Design the upright plate that closes the front of a luggage cart's frame. It ties two side rails together and holds the front pivot blocks. Datum: middle of its lower edge, on its rear face; x across, z up.

- Floor plate at z = 0 and deck plate at z = 102, each with M5 screws at x = ±45 and ±150, 5 mm ahead of the rear face.
- The side rails' ends, 10 wide and 44 high, butt on the rear face at x = ±213.75, with M5 threads at z = 24 and 36.
- Pivot blocks stand on the front face; their M5 screws come through at x = ±190, z = 24 and 36.
- Each rail end brings down up to 1.1 kN. Each pivot block pulls with 280 N.
- Swinging arms pass over both ends, outboard of x = ±190, with their undersides at z = 72.
- Castors sweep to within 31 mm ahead of the datum face.
- Two lead clips, M3, at x = −143 and −45, z = 63.
- 60 a year.

All the joints lie on two parallel faces or in the edges between them, so a flat 10 mm plate of 6061-T6 does the job. It is laser cut, then drilled and edge-tapped in a jig. Ten millimetres gives the M5 threads in the edges room, and gives the pivot blocks' screws ten millimetres of thread.

The plate is 437.5 mm long, to the outsides of the rails. It keeps its full 102 mm height only in the middle. From x = 165 the top slopes down to 44 mm at x = 195, which matches the rails and leaves at least 18 mm under the swinging arms.

The hardest worked place is between a rail's screws and its pivot block's, 23.75 mm apart. 1.1 kN there makes 26 N m, about 11 MPa in the 44 mm section less its holes. That leaves metal to spare, so three windows 64 mm high take out about 0.37 kg. The webs between them stand where the edge screws go in.

CAD program (CadQuery, mm):

```python
"""Front member. Lies across the rails' front ends, between the castors and the battery. Flat: y up from the floor plate."""

import cadquery as cq

FLOOR_Z = 24  # underside of the floor plate
PLATE_T = 4  # floor plate and deck plate
BAY_H = 102  # room between them
BAY_Z = FLOOR_Z + PLATE_T
CLEAR = {3: 3.4, 4: 4.5, 5: 5.5, 6: 6.6, 8: 9}
TAP_DEPTH = 14  # blind threads in the plate's upper and lower edges
RAIL_T = 10
RAIL_FROM = -127
RAIL_NOSE = (-104, 72)  # the front end is lower, under the castor arm
RAIL_END_ZS = (52, 64)
FRONT_SCREW_XS, FRONT_TOP_X, FRONT_LOW_X, FRONT_WINDOWS, FRONT_WINDOW_H = (-150, -45, 45, 150), 165, 195, ((-97, 78), (0, 64), (97, 78)), 64  # front member; windows: x, width
PIVOT_BLOCK, PIVOT_SCREW_X = (30, 25), 10  # four stand between the plates: two against the front member, two against the rails' rear ends
BUSH_FLANGE = 3
END_PLAY = 0.25
FORK_W = PIVOT_BLOCK[0] + 2 * (BUSH_FLANGE + END_PLAY)
BLOCK_X = 170
BLOCK_WALL = 10
BLOCK_GAP = 42
NOSE_X = BLOCK_X + BLOCK_WALL + BLOCK_GAP
RAIL_X = NOSE_X - (FORK_W - PIVOT_BLOCK[0] + RAIL_T) / 2
FRONT_PIVOT = (180, RAIL_FROM - RAIL_T - PIVOT_BLOCK[1] / 2)
P_CLIP_SCREW = 11
P_CLIP_XS = (-143, -45)
P_CLIP_Z = 80
SIDES = (1, -1)

P_CLIP_SCREWS = [(x, P_CLIP_Z + P_CLIP_SCREW) for x in P_CLIP_XS]  # x, and height above the ground

end, nose = RAIL_X + RAIL_T / 2, RAIL_NOSE[1] - BAY_Z
member = (
    cq.Workplane("XY")
    .polyline([(0, 0), (end, 0), (end, nose), (FRONT_LOW_X, nose), (FRONT_TOP_X, BAY_H), (0, BAY_H)])
    .mirrorY()
    .extrude(RAIL_T)
)
for x, width in FRONT_WINDOWS:
    window = cq.Workplane("XY").center(x, BAY_H / 2).rect(width, FRONT_WINDOW_H).extrude(RAIL_T).edges("|Z").fillet(10)
    member = member.cut(window)

member = (
    member.copyWorkplane(cq.Workplane("XY", origin=(0, 0, RAIL_T)))
    .pushPoints([(s * RAIL_X, z - BAY_Z) for s in SIDES for z in RAIL_END_ZS])
    .hole(CLEAR[5])
    .pushPoints([(s * (FRONT_PIVOT[0] + PIVOT_SCREW_X), z - BAY_Z) for s in SIDES for z in RAIL_END_ZS])
    .hole(5)  # M5
    .pushPoints([(x, z - BAY_Z) for x, z in P_CLIP_SCREWS])
    .hole(3)  # M3
)

# M5, in the lower and upper edges
member = (
    member.copyWorkplane(cq.Workplane("XZ"))
    .pushPoints([(x, RAIL_T / 2) for x in FRONT_SCREW_XS])
    .hole(5, TAP_DEPTH + 3)
    .copyWorkplane(cq.Workplane("ZX", origin=(0, BAY_H, 0)))
    .pushPoints([(RAIL_T / 2, x) for x in FRONT_SCREW_XS])
    .hole(5, TAP_DEPTH + 3)
)

result = member
```
